At the shoulder of a welding robot, a round opening in the arm gives access to twelve drive screws and a grease plug. It needs a lid that keeps out spatter and grinding dust.
- Opening: 116 mm across, in a flat cast aluminium face.
- Four M4 threads on a 127 mm circle, at 45° to the arm's length.
- The flat face ends 70 mm from the opening's centre at its narrowest.
- No pressure and no oil behind the lid; the drive has its own seal.
- It comes off for greasing, and may be knocked by a tool.
- 1,500 are needed each year.

With nothing to hold back but dust and sparks, a plain disc is enough. It is laser-cut from 1.5 mm DC01, tumbled and painted. Steel stands hot spatter better than a plastic lid would, and the laser cuts outline and holes in one go without a tool.

The diameter is 138 mm. That overlaps the opening by 11 mm all round, and stays 1 mm inside the narrowest part of the flat face, so the rim lies flat everywhere.

The four 4.5 mm holes sit on the 127 mm circle, midway across the overlap. That leaves 3.25 mm of metal outside them.

There is no spigot: the screws place the lid closely enough. Both faces are alike, so it cannot be fitted the wrong way round.

CAD program (build123d, mm):

```python
"""L hub cap."""

import math
from typing import NamedTuple
from build123d import *

CUT = Mode.SUBTRACT
LEAD = 0.5  # lead-in chamfer of seats, spigots and shaft ends
BREAK = 0.5


def facing(way, x=0, y=0, z=0):
    """A frame at x, y, z whose z points the named way."""
    normal = [(-1 if way[0] == "-" else 1) * (way[1] == k) for k in "XYZ"]
    return Plane((x, y, z), x_dir=(0, 1, 0) if way[1] == "X" else (1, 0, 0), z_dir=normal).location


def up(z):
    return facing("+Z", z=z)


def down(z):
    return facing("-Z", z=z)


def polar(r, angle):
    return r * math.cos(math.radians(angle)), r * math.sin(math.radians(angle))


def circle_of(count, d, start=0):
    return [polar(d / 2, start + 360 * k / count) for k in range(count)]


class Holes(NamedTuple):
    """Equal holes in a face. kind: drill (through), blind, tap, ream, sink (flat floor) or countersink (the mouth of a hole made before)."""
    face: Location
    spots: list
    d: float
    depth: float
    kind: str = "drill"

    def on(self, frame):
        return self._replace(face=frame * self.face)

    def entry(self, below=0, width=BREAK):
        """Countersinks where they enter the metal, so far below the face."""
        return Holes(self.face * up(-below), self.spots, self.d, width, "countersink")

    def exit(self, below):
        return Holes(self.face * down(-below), [(u, -v) for u, v in self.spots], self.d, BREAK, "countersink")


class Seat(NamedTuple):
    """A stepped bore: (diameter, depth from the face), widest first."""
    face: Location
    steps: list
    lead_in: float = LEAD


class Bolts(NamedTuple):
    """A screwed joint. The face is that of the tapped piece; the heads bear grip above it."""
    face: Location
    spots: list
    m: int
    length: int
    grip: float

    def on(self, frame):
        return self._replace(face=frame * self.face)

    def tapped(self, depth=None):
        return Holes(self.face, self.spots, self.m, depth or math.ceil(self.length - self.grip + 1.5 * PITCH[self.m]), "tap")

    def clear(self):
        return Holes(self.face * Pos(Z=self.grip), self.spots, CLEARANCE[self.m], self.grip)

    def sunk(self, thickness):
        return Holes(self.face * Pos(Z=thickness), self.spots, COUNTERBORE[self.m], thickness - self.grip, "sink")


class Tick(NamedTuple):
    """An engraved V line. Its bottom starts at the face's origin and runs along its x."""
    face: Location
    length: float


class Break(NamedTuple):
    """A chamfer round a flat face, on the edges whose middle lies above this z of the piece."""
    face: Location
    width: float = BREAK
    above: float = -math.inf

    def outline(self, skin):
        plane = Plane(self.face)
        return max((f for f in skin.filter_by(plane) if plane.contains(f.center(), 0.001)), key=lambda f: f.area).outer_wire()

    def takes(self, edge):
        return (edge @ 0.5).Z > self.above


PITCH = {3: 0.5, 4: 0.7, 5: 0.8, 6: 1, 8: 1.25, 10: 1.5, 12: 1.75, 16: 2}
CLEARANCE = {3: 3.4, 4: 4.5, 5: 5.5, 6: 6.6, 8: 9, 10: 11, 12: 13.5, 16: 18}
COUNTERBORE = {4: 8, 5: 10, 6: 11, 8: 15}
DRILL_POINT = 140
L_CAP = (116, 138)
CAP_THICK = 1.5


def rounded(corners):
    """A face through corners (u, v) or (u, v, radius)."""
    points, ends = [Vector(*c[:2]) for c in corners], []
    for k, corner in enumerate(corners):
        here, r = points[k], corner[2] if len(corner) > 2 else 0
        a, b = (points[k - 1] - here).normalized(), (points[(k + 1) % len(points)] - here).normalized()
        half = math.radians(a.get_angle(b)) / 2
        back = r / math.tan(half)
        ends.append([here + a * back, here + (a + b).normalized() * (r / math.sin(half) - r), here + b * back] if r else [here])
    return closed(ends)


def closed(stretches):
    """A face of three-point arcs and single points, joined by lines."""
    edges = []
    for this, following in zip(stretches, stretches[1:] + stretches[:1]):
        if len(this) == 3:
            edges.append(Edge.make_three_point_arc(*this))
        if (Vector(this[-1]) - Vector(following[0])).length > 1e-6:
            edges.append(Edge.make_line(this[-1], following[0]))
    return Face(Wire(edges))


def disc(d, u=0, v=0):
    return Face(Wire.make_circle(d / 2, Plane((u, v, 0))))


def prism(shape, start, end, frame=Location(), edge=0, mode=Mode.ADD):
    """Extrudes an outline along the frame's z. edge: the radius round both ends, or (start, end)."""
    face = rounded(shape) if isinstance(shape, list) else shape
    solid = extrude(Pos(Z=start) * face, end - start, dir=(0, 0, 1), mode=Mode.PRIVATE).solid()
    for level, r in zip((start, end), edge if isinstance(edge, tuple) else (edge, edge)):
        if r:
            solid = solid.fillet(r, solid.edges().filter_by_position(Axis.Z, level - 0.001, level + 0.001))
    add(frame * solid, mode=mode)


def chamfered(profile):
    """(radius, z) of a profile of (diameter, z) or (diameter, z, chamfer)."""
    points, out = [Vector(p[0] / 2, p[1]) for p in profile], []
    for k, here in enumerate(points):
        neighbours = (points[k - 1], points[(k + 1) % len(points)])
        out += [here + (n - here).normalized() * profile[k][2] for n in neighbours] if len(profile[k]) > 2 else [here]
    return [(p.X, p.Y) for p in out]


def turned(profile, frame=Location(), mode=Mode.ADD):
    """Revolves a profile about the frame's z."""
    add(frame * revolve(Plane.XZ * rounded(chamfered(profile)), Axis.Z, mode=Mode.PRIVATE), mode=mode)


def pilot(holes):
    """Diameter and depth of the drill that makes a blind hole, or goes before a tap, reamer or countersink."""
    if holes.kind == "blind":
        return holes.d, holes.depth
    if holes.kind == "tap":
        return round(holes.d - PITCH[holes.d] + 0.01, 1), holes.depth + 2 * PITCH[holes.d]
    return round(holes.d - (0.2 if holes.d <= 13 else 0.5), 1), holes.depth + 1


def machine(features):
    """Cuts chamfers, ticks, seats and holes."""
    for f in features.values():
        if isinstance(f, Break):
            chamfer(f.outline(faces()).edges().filter_by(f.takes), f.width)
            continue
        if isinstance(f, Tick):
            flank = Plane.YZ * rounded([(0, 0), (2, 2), (0, 2)])
            ends = [Pos(X=x) * Solid.revolve(Rot(Z=turn) * flank, 180, Axis.Z) for x, turn in ((0, 0), (f.length, 180))]
            add(f.face * (Solid.extrude(Plane.YZ * rounded([(0, 0), (2, 2), (-2, 2)]), (f.length, 0, 0)) + ends), mode=CUT)
            continue
        if isinstance(f, Seat):
            profile, level = ([(0, 0), (f.steps[0][0] + 2 * f.lead_in, 0)], f.lead_in) if f.lead_in else ([(0, 0)], 0)
            for d, depth in f.steps:
                profile, level = profile + [(d, -level), (d, -depth)], depth
            turned(profile + [(0, -level)], f.face, CUT)
            continue
        profile = [(0, 0), (f.d / 2, 0), (f.d / 2, -f.depth), (0, -f.depth)]
        if f.kind == "countersink":
            profile[1] = (f.d / 2 + f.depth, 0)
        if f.kind in ("blind", "tap", "ream"):
            d, depth = pilot(f)
            profile[3:] = [(d / 2, -f.depth), (d / 2, -depth)] * (d < f.d) + [(0, -depth - d / 2 / math.tan(math.radians(DRILL_POINT / 2)))]
        tool = Solid.revolve(Plane.XZ * rounded(profile), 360, Axis.Z)
        add([f.face * Pos(*spot) * tool for spot in f.spots], mode=CUT)


def flat_piece(outline, thickness, *bolts, windows=(), features=None):
    """A plate on z = 0 with clearance holes for the bolts."""
    with BuildPart() as plate:
        prism(outline, 0, thickness)
        for window in windows:
            prism(window, 0, thickness, mode=CUT)
        for b in bolts:
            with Locations(*b.spots):
                Hole(CLEARANCE[b.m] / 2)
        machine(features or {})
    return plate.part


def cap_bolts(cap):
    return Bolts(up(0), circle_of(4, sum(cap) / 2, 45), 4, 8, CAP_THICK)


cap = L_CAP

result = flat_piece(disc(cap[1]), CAP_THICK, cap_bolts(cap))
```
